Thirty a year of the small gear on a robot arm's servos. It mounts on an output horn 16 mm across that stands 3 mm proud of the case, with four 1.6 mm pilot holes on a 12 mm circle and a well in its centre, 5 mm wide and 1.6 mm deep.

Measured from the horn's face, the gear meshes over the first 8 mm with toothed sectors of module 1.5, 20° and profile shift +0.2. Some have 36 teeth to the circle at a centre distance of 37.65 mm, others 26 teeth at 30.15 mm; all backlash is already taken from them. A ball bearing with a 4 mm bore starts at 10.6 mm and must support the gear's outer end. The servo stalls at 1 N m and reverses constantly. The gear has to run true to the horn.

The two centre distances both suit 13 teeth with a profile shift of +0.4. That is above the 0.24 at which such a small gear stops being undercut. It also puts the root circle at 8.5 mm radius, just outside the horn. With 12 teeth and the same shift it would fall inside, at 7.7 mm.

That margin is used to centre the gear: the teeth run on for 1.2 mm over the horn's rim, with 0.05 mm of play all round. Four 2 x 12 mm tapping screws hold it. Their holes are drilled close, at 2.1 mm, so that the screws drive the gear as pins; at stall each takes 1000 / (4 × 6) = 42 N.

The 4 mm bore takes an M3 insert from the horn's side and a shoulder screw from the other, which becomes the axle in the outer bearing. Its tip ends in the horn's well.

It is solid PLA, printed on its outer face, so each layer is a full set of teeth and their bending doesn't part the layers.

CAD program (FreeCAD, mm):

```python
"""Pinion. Screwed to the servo's horn at z = 0. Its bore takes an insert from that side, and the axle's shoulder from the other."""

import math
import FreeCAD as App
import Part
from FreeCAD import Vector

LEAD_IN = 0.4  # chamfer at the bore's mouth
INSERT_D = 4
MODULE = 1.5
PRESSURE_ANGLE = 20
ROOT_FILLET = 0.5
PINION_TEETH = 13
PINION_SHIFT = 0.4
GEAR_W = 8
CROWN_H, CROWN_PLAY = 1.2, 0.1  # the pinion's teeth run on over the horn's rim, and centre it there
PINION_R = MODULE * (PINION_TEETH / 2 + PINION_SHIFT + 1)
SERVO_SCREW_D = 2
HORN_D = 16
HORN_PCD = 12
HORN_HOLE = SERVO_SCREW_D + 0.1  # drilled close in the pinion, so that the screws drive it as pins

ORIGIN, Z = Vector(0, 0, 0), Vector(0, 0, 1)


def bore(d, depth):
    """A hole down from z = 0, with a lead-in."""
    hole = Part.makeCylinder(d / 2, depth - LEAD_IN, Vector(0, 0, -depth))
    return hole.fuse(Part.makeCone(d / 2, d / 2 + LEAD_IN, LEAD_IN, Vector(0, 0, -LEAD_IN)))


def tooth(teeth, shift):
    """The edges of one involute tooth on the +x axis, with a fillet from each flank to the root circle, and of the root up to the next tooth."""
    pitch, pressure = MODULE * teeth / 2, math.radians(PRESSURE_ANGLE)
    base, root, tip = pitch * math.cos(pressure), pitch + (shift - 1.25) * MODULE, pitch + (shift + 1) * MODULE
    half = MODULE * (math.pi / 2 + 2 * shift * math.tan(pressure)) / (2 * pitch) + math.tan(pressure) - pressure
    fillet_r = max(ROOT_FILLET, (base**2 - root**2) / (2 * root))

    def unrolled(length, way, beyond=0):
        """The end of a line of that length, unwound from the base circle, or a point beyond it."""
        turn = App.Rotation(Z, way * math.degrees(half - length / base))
        return turn.multVec(Vector(base, way * (length + beyond), 0))

    start, end = math.sqrt((root + fillet_r) ** 2 - base**2) - fillet_r, math.sqrt(tip**2 - base**2)

    def flank(way):
        """The fillet and the involute on one side, from the root up."""
        centre, low = unrolled(start, way, fillet_r), unrolled(start, way)
        foot = centre * (root / centre.Length)
        middle = centre + ((low + foot) * 0.5 - centre).normalize() * fillet_r
        involute = Part.BSplineCurve()
        involute.interpolate([unrolled(start + (end - start) * (k / 5) ** 0.7, way) for k in range(6)])
        return [Part.Arc(foot, middle, low).toShape(), involute.toShape()]

    top = Part.Arc(unrolled(end, -1), Vector(tip, 0, 0), unrolled(end, 1)).toShape()
    centre = unrolled(start, 1, fillet_r)
    foot_angle = math.degrees(math.atan2(centre.y, centre.x))
    land = Part.makeCircle(root, ORIGIN, Z, foot_angle, 360 / teeth - foot_angle)
    return flank(-1) + [top] + flank(1)[::-1] + [land]


one_tooth = tooth(PINION_TEETH, PINION_SHIFT)
outline = [edge.rotated(ORIGIN, Z, i * 360 / PINION_TEETH) for i in range(PINION_TEETH) for edge in one_tooth]
pinion = Part.Face(Part.Wire(outline)).extrude(Vector(0, 0, CROWN_H + GEAR_W))
pinion.translate(Vector(0, 0, -CROWN_H))

# the crown: what is left of the teeth round the horn
gap = Part.makeBox(PINION_R, MODULE, CROWN_H, Vector(0, -MODULE / 2, -CROWN_H))
gaps = [gap.rotated(ORIGIN, Z, i * 360 / PINION_TEETH) for i in range(PINION_TEETH)]
horn = Part.makeCylinder((HORN_D + CROWN_PLAY) / 2, CROWN_H, Vector(0, 0, -CROWN_H))
horn = horn.multiFuse(gaps).removeSplitter()
pinion = pinion.cut(horn.rotated(ORIGIN, Z, 180 / PINION_TEETH))

for i in range(4):
    hole = Part.makeCylinder(HORN_HOLE / 2, CROWN_H + GEAR_W, Vector(HORN_PCD / 2, 0, -CROWN_H))
    pinion = pinion.cut(hole.rotated(ORIGIN, Z, i * 90))
pinion = pinion.cut(bore(INSERT_D, GEAR_W).translated(Vector(0, 0, GEAR_W)))

result = pinion.removeSplitter()
Part.show(result)
```
